The front arms of a tricopter must not creep out of their clamps. Design the part that pins one from below and can be released without tools. Heights count upward from the lower plate's underside. The plate is 2.5 mm thick and holds a pressed-in M4 nut that ends at 4.5 mm; the arm tube's wall lies from 5.5 to 6.5 mm and has a 3.5 mm hole in line with the nut. A spring washer 0.5 mm thick goes under the plate. Rotor blades sweep past 16.5 mm from the hole's axis, so the part must stay well inside that. If someone carries the 7.5 kg aircraft by one arm, the tube pushes sideways with 74 N. A thousand a year are wanted.

Everything here is round, so the part is turned in one piece from 7075 bar and anodised.

The M4 thread ends 5.3 mm from the shoulder. With the washer in place that is 4.8 mm above the plate's underside: through the nut, but short of the tube. From there a plain 3 mm pin runs on for 3.7 mm and stands 2 mm inside the tube's wall, so no thread bears on the edge of the hole. Sideways, 74 N on its 7.1 mm² is 10 MPa of shear. Bending is harder on it: from the nut's end to the middle of the tube's wall is a lever of 1.5 mm, and 111 N mm on the pin's section modulus of 2.65 mm³ is 42 MPa. That is still under a tenth of the 500 MPa or so at which 7075-T6 yields.

Fingers need something to hold. The head is 18 mm across and 20 high, with five grooves 0.5 mm deep for grip and a 2 mm chamfer at its end. Its radius of 9 mm leaves 7.5 mm to the blades. A 3 mm relief under the shoulder lets the thread finish cleanly and the shoulder seat flat.

The part in OpenSCAD (millimetres):

```openscad
// Lock screw, drawn upside down: the shoulder lies on z = 0 and the stud points to -z.
// In place the stud points up, and the shoulder lies 0.5 below the plate's underside.

$fn = 96;
eps = 0.01;

STOUT = 2.5;  // thickness of the lower plate
LEAD = 0.4;  // lead-in chamfers
PIN_D = 3;
// grooves for grip: width, depth, spacing
GRIP_GROOVE = 1.1;
GRIP_DEEP = 0.5;
GRIP_STEP = 2.7;
LOCK_D = 18;
LOCK_HIGH = 20;
// M4 studs and their thread relief
STUD_D = 4;
RELIEF_D = 3;
RELIEF = 1.3;
LOCK_THREAD = STOUT + 2.8;
STUD_PIN = 3.7;

// Where the grooves on a barrel of that length begin.
function grip_grooves(length) =
    [for (k = [0 : floor((length - 2) / GRIP_STEP) - 1]) 2 + k * GRIP_STEP];

module groove(diameter, z) {
    translate([diameter / 2 - GRIP_DEEP, z])
        square([GRIP_DEEP + eps, GRIP_GROOVE]);
}

// Corners from the tip to the shoulder: a plain pin, the thread, its relief.
function stud(thread, pin) = [
    [0, -thread - pin],
    [PIN_D / 2 - LEAD, -thread - pin],
    [PIN_D / 2, LEAD - thread - pin],
    [PIN_D / 2, -thread],
    [STUD_D / 2, 0.5 - thread],
    [STUD_D / 2, -RELIEF],
    [RELIEF_D / 2, -RELIEF],
    [RELIEF_D / 2, 0]
];

LOCK_PROFILE = concat(stud(LOCK_THREAD, STUD_PIN), [
    [LOCK_D / 2 - LEAD, 0],
    [LOCK_D / 2, LEAD],
    [LOCK_D / 2, LOCK_HIGH - 2],
    [LOCK_D / 2 - 2, LOCK_HIGH],
    [0, LOCK_HIGH]
]);

rotate_extrude()
    difference() {
        polygon(LOCK_PROFILE);
        for (z = grip_grooves(LOCK_HIGH - 2))
            groove(LOCK_D, z);
    }
```
